Background: the eye joins a damper's piston rod to the head of a prosthetic knee. It also houses the shaft with which the wearer selects walking, lock or free swing.

Datum: the head pin's centre, z up along the rod, x to the rear.
- Head pin 8 mm, in a fork 13 mm wide. The eye turns on it at every step.
- The rod's shoulder, 9.46 mm across, meets the eye at z = −41; above it are a 1.5 mm relief groove and 5.2 mm of M8 × 1 thread. A 3 mm push rod comes up through the rod to the selector.
- Selector: a 9.96 mm shaft along x at z = −29, with a 22 mm knob behind x = 8. A 2 mm peg stands 2 mm out of the knob at 7.2 mm radius and must stop it after 180°.
- A ball plunger, M5 × 12, acts on the knob 9 mm above the shaft's axis.
- Links on both sides stand 33 mm apart.
- Compression up to 6.8 kN.
- 800 a year, used in rain and dust.

The part has a slim half for the fork and a broad half for the selector. The ring is 12 mm wide, 0.5 mm clear of the fork on each side. It has an 8 mm outer radius and a 10 mm bore for a thin composite bush. Below z = −22.5 the body widens to a block of 16 × 19 mm, because the 10 mm selector bore must leave metal on both sides.

The plunger's hole crosses the narrower shank. There 14 × 12 − 14 × 5 = 98 mm² remain, or 70 MPa at 6.8 kN. The rod's shoulder is harder on the part: about 20 mm² of contact gives some 340 MPa. That calls for 7075-T6, and this face should be checked after load tests.

A curved track, 2.5 mm wide and 2.3 mm deep, is milled into the rear face. Its ends stop the peg after 180°. The rod's thread opens into the selector bore, so the push rod can reach the shaft. Milling from bar gives all these features a common datum.

The model, in build123d:

```python
"""Rod eye. Its ring runs in the head's fork; its block carries the selector."""

import math
from build123d import *

EDGE = 0.4  # lead-in at bores and shaft ends
DOWEL_D = 2
PIN = 10
BUSH_WALL = 1  # of a composite bush
BUSH, STUD_BUSH, EYE_BUSH = (PIN, 12, 18), (8, 5.5, 15), (8, 12)  # composite bushes: bore, length, flange
BUSH_SEAT, STUD_SEAT, EYE_SEAT = (bush[0] + 2 * BUSH_WALL for bush in (BUSH, STUD_BUSH, EYE_BUSH))
EYE_R, EYE_HALF, EYE_L, SHANK_X, BLOCK_X, BLOCK_HALF, BLOCK_TOP = 8, 6, 41, -6, 8, 9.5, -22.5
ROD_THREAD = 8
SELECTOR_Z = -29
SELECTOR_D = 10
MODES = (0, 120, 180)  # the knob turns from normal action to the lock, and on to free swing
PEG_AT = 7.2
PEG_TRACK = (2.5, 2.3)
DETENT_AT = 9
UP = (Align.CENTER, Align.CENTER, Align.MIN)
SIDES = (-1, 1)  # outer, inner


def side_plane(y=0.0):
    """The plane at y for side views: x to the right, z up, its normal to the outer side."""
    return Plane.XZ.offset(-y)


def facing(at, way):
    """A place whose z points along way."""
    return Plane(origin=at, z_dir=way).location


def on_pivot(pivot, y, side):
    """A place on a cross axis, y off the middle on that side, its z pointing outward."""
    return Location((pivot[0], side * y, pivot[1]), (-90 * side, 0, 0))


def round_bar(d, z0, z1, mode=Mode.ADD):
    with Locations((0, 0, z0)):
        Cylinder(d / 2, z1 - z0, align=UP, mode=mode)


def bore(d, z0, z1):
    round_bar(d, z0, z1, Mode.SUBTRACT)


def hole(d, depth, *places, mouth=0.0):
    """Holes that go in against each place's z; mouth is the diameter of a 90 degree countersink."""
    for place in places:
        with Locations(place):
            bore(d, -depth, 0)
            if mouth:
                Cone(d / 2, mouth / 2, (mouth - d) / 2, align=(Align.CENTER, Align.CENTER, Align.MAX), mode=Mode.SUBTRACT)


def belt(*pulleys):
    """The face inside a belt that runs anticlockwise round (u, v, radius); a negative radius is a hollow corner, 0 a sharp one."""
    runs = []
    for (u0, v0, r0), (u1, v1, r1) in zip(pulleys, pulleys[1:] + pulleys[:1]):
        way = math.atan2(v1 - v0, u1 - u0) + math.asin((r0 - r1) / math.hypot(u1 - u0, v1 - v0))
        along, outward = Vector(math.cos(way), math.sin(way)), Vector(math.sin(way), -math.cos(way))
        runs.append((Vector(u0, v0) + outward * r0, Vector(u1, v1) + outward * r1, along))
    with BuildSketch() as outline:
        with BuildLine():
            for (start, end, along), (onward, _, _) in zip(runs, runs[1:] + runs[:1]):
                Line(start, end)
                if (onward - end).length > 1e-6:
                    TangentArc(end, onward, tangent=along)
        make_face()
    return outline.sketch


def across(outline, y0, y1, mode=Mode.ADD):
    """Extrudes a side view from y0 to y1."""
    return extrude(side_plane(min(y0, y1)) * outline, abs(y1 - y0), dir=(0, 1, 0), mode=mode)


def block(x0, x1, y0, y1, z0, z1, mode=Mode.ADD):
    with Locations(((x0 + x1) / 2, (y0 + y1) / 2, (z0 + z1) / 2)):
        Box(abs(x1 - x0), abs(y1 - y0), abs(z1 - z0), mode=mode)


def bearing_seat(pivot, half, d=BUSH_SEAT, mouth=BUSH_WALL):
    """A bore right through for a bush, with a chamfer at each end to lead it in."""
    hole(d, 2 * half, *[on_pivot(pivot, half, side) for side in SIDES], mouth=d + 2 * mouth)


SELECTOR_IN_EYE = Location((0, 0, SELECTOR_Z), (0, 90, 0))  # its x points down to the push rod
PEG_ANGLE = 90


def peg_track():
    """Angles between which the track's middle runs, so that its ends stop the peg."""
    short = math.degrees((PEG_TRACK[0] - DOWEL_D) / 2 / PEG_AT)
    return PEG_ANGLE - MODES[-1] + short, PEG_ANGLE - short


PLUNGER_D = 5

(first, last), far = peg_track(), 2 * BLOCK_X
with BuildPart() as eye:
    neck = (SHANK_X - EYE_R, -EYE_R - 4, -EYE_R)
    foot = [(SHANK_X - EYE_R, BLOCK_TOP + EYE_R / 2, -EYE_R), (-BLOCK_X, BLOCK_TOP - 2, 0), (-BLOCK_X, -EYE_L, 0), (BLOCK_X, -EYE_L, 0)]
    across(belt((0, 0, EYE_R), neck, *foot), -BLOCK_HALF, BLOCK_HALF)
    for side in SIDES:
        block(-far, far, side * EYE_HALF, side * far, BLOCK_TOP, far, Mode.SUBTRACT)
    bearing_seat((0, 0), EYE_HALF, EYE_SEAT, EDGE)
    hole(SELECTOR_D, far, SELECTOR_IN_EYE * Pos(Z=BLOCK_X), mouth=SELECTOR_D + 2 * EDGE)
    with BuildSketch(Plane(SELECTOR_IN_EYE * Pos(Z=BLOCK_X))):
        with BuildLine(mode=Mode.PRIVATE) as track:
            CenterArc((0, 0), PEG_AT, first, last - first)
        SlotArc(track.edge(), PEG_TRACK[0])
    extrude(amount=-PEG_TRACK[1], mode=Mode.SUBTRACT)
    hole(ROD_THREAD, EYE_L + SELECTOR_Z, facing((0, 0, -EYE_L), (0, 0, -1)))
    hole(PLUNGER_D, far, SELECTOR_IN_EYE * Pos(-DETENT_AT, 0, BLOCK_X))

result = eye.part
```
